An upright wall inside a rover's body carries a battery on its rear face and three circuit boards on its front. Heights count from the floor, and distances fore and aft from the wall's rear face.

- Two roof rails, undersides at 168.5: screws at ±46.7 mm, 16 aft
- Floor screws from below: ±46.7 at 20 forward, and ±30 at 10 forward
- Battery strap: M3 threads at ±45, height 86
- Lower board, 112 x 54: centred at height 35
- Two upper boards, 52 x 88: centred at ±27, height 110

Boards are held 4 mm in from their edges. The body's sides stand at ±94 up to 46 mm, then lean in to ±54.5 at the rails. The 0.62 kg battery can push with 30 N over bumps. The space is dry, and two walls are needed a year.

Floor and roof screws lie on opposite sides of the wall, so one sheet bent into a Z reaches both. A foot runs 26 mm forward over the floor, and a flange runs 32 mm aft under the rails. There are no joints to make, and both bends use a standard press tool.

The sheet is 1.21 mm 5052, which bends at an inside radius of one thickness and is thick enough for press-in nuts and standoffs. These all use the same 4.2 mm hole. The floor screws can therefore be driven from below with nobody holding a nut inside.

The wall is 124 mm wide behind the boards, which leaves 6 mm beside the widest one. Above height 110 it tapers to 105 mm, so it clears the leaning sides by about 2 mm at the rails. Corners are rounded 3 mm to protect leads.

The part in CadQuery (millimetres):

```python
"""Bulkhead. Y runs up from an origin 28 mm above the floor, and Z runs forward from the wall's rear face.
BULKHEAD_Y, BULKHEAD_FOOT_Y and BATTERY_Y count aft along the rover, where the wall's rear face is at 86."""

import cadquery as cq

CLINCH_HOLE = 4.2
DECK_HALF_W = 51.5
FLOOR_Z = -28
TOP_Z = 150
RAIL = 9.525
TOP_RAIL_T = 9.53
SHEET_T = 1.21
TOP_RAIL_X = DECK_HALF_W - TOP_RAIL_T / 2
BATTERY = (70, 32, 150)
PAD_FITTED = 2
HATCH_SCREW = (30, 28)
BULKHEAD_Y, BULKHEAD_HALF_W, BULKHEAD_FLANGE, BULKHEAD_FOOT, BULKHEAD_FOOT_Y = 86, 62, 32, 26, 66
STRAP_Z = 58
STRAP_X = 45
BOARD_INSET = 4
POWER_BOARD, POWER_BOARD_Z = (112, 54), 7
MOTOR_BOARD, MOTOR_BOARD_X, MOTOR_BOARD_Z = (52, 88), 27, 82
RAIL_UNDER = TOP_Z - RAIL
BATTERY_Y = BULKHEAD_Y + PAD_FITTED + BATTERY[1] / 2


def corners(x, y):
    return [(a * x, b * y) for a in (1, -1) for b in (1, -1)]


HATCH_SCREWS = [(x, BATTERY_Y + y) for x, y in corners(*HATCH_SCREW)]
HATCH_FORE = HATCH_SCREWS[1::2]


def board_holes(size):
    return corners(size[0] / 2 - BOARD_INSET, size[1] / 2 - BOARD_INSET)


STANDOFFS = [(x, POWER_BOARD_Z + z) for x, z in board_holes(POWER_BOARD)]
STANDOFFS += [(side * MOTOR_BOARD_X + x, MOTOR_BOARD_Z + z) for side in (1, -1) for x, z in board_holes(MOTOR_BOARD)]
BULKHEAD_NUTS = [(side * TOP_RAIL_X, BULKHEAD_FOOT_Y) for side in (1, -1)] + HATCH_FORE

# Side profile: foot forward, wall, flange aft. Every bend has an inside radius of one thickness.
sheet = (
    cq.Workplane("YZ")
    .moveTo(FLOOR_Z, BULKHEAD_FOOT)
    .lineTo(FLOOR_Z, 2 * SHEET_T)
    .tangentArcPoint((FLOOR_Z + 2 * SHEET_T, 0), relative=False)
    .lineTo(RAIL_UNDER - 2 * SHEET_T, 0)
    .tangentArcPoint((RAIL_UNDER - SHEET_T, -SHEET_T), relative=False)
    .lineTo(RAIL_UNDER - SHEET_T, -BULKHEAD_FLANGE)
    .lineTo(RAIL_UNDER, -BULKHEAD_FLANGE)
    .lineTo(RAIL_UNDER, -SHEET_T)
    .tangentArcPoint((RAIL_UNDER - 2 * SHEET_T, SHEET_T), relative=False)
    .lineTo(FLOOR_Z + 2 * SHEET_T, SHEET_T)
    .tangentArcPoint((FLOOR_Z + SHEET_T, 2 * SHEET_T), relative=False)
    .lineTo(FLOOR_Z + SHEET_T, BULKHEAD_FOOT)
    .close()
    .extrude(BULKHEAD_HALF_W + 1, both=True)
)

# Front outline, narrowing to pass between the top rails
half = [(BULKHEAD_HALF_W, FLOOR_Z - 1), (BULKHEAD_HALF_W, MOTOR_BOARD_Z), (DECK_HALF_W + 1, RAIL_UNDER - 8),
        (DECK_HALF_W + 1, RAIL_UNDER + 1)]
outline = (
    cq.Workplane("XY")
    .polyline(half + [(-x, y) for x, y in half[::-1]])
    .close()
    .extrude(BULKHEAD_FLANGE + 1, both=True)
    .edges("|Z")
    .edges("not(<Y or >Y)")
    .fillet(3)
)

# Free corners of the foot and the flange
bulkhead = sheet.intersect(outline).edges("|Y").edges(">Z or <Z").fillet(3)

wall_holes = (
    cq.Workplane("XY")
    .pushPoints(STANDOFFS + [(side * STRAP_X, STRAP_Z) for side in (1, -1)])
    .circle(CLINCH_HOLE / 2)
    .extrude(SHEET_T)
)
foot_holes = (
    cq.Workplane("XZ", origin=(0, FLOOR_Z, 0))
    .pushPoints([(x, BULKHEAD_Y - y) for x, y in BULKHEAD_NUTS])
    .circle(CLINCH_HOLE / 2)
    .extrude(-SHEET_T)
)
flange_holes = (
    cq.Workplane("XZ", origin=(0, RAIL_UNDER, 0))
    .pushPoints([(side * TOP_RAIL_X, -BULKHEAD_FLANGE / 2) for side in (1, -1)])
    .circle(3.8 / 2)
    .extrude(SHEET_T)
)

result = bulkhead.cut(wall_holes).cut(foot_holes).cut(flange_holes)
```
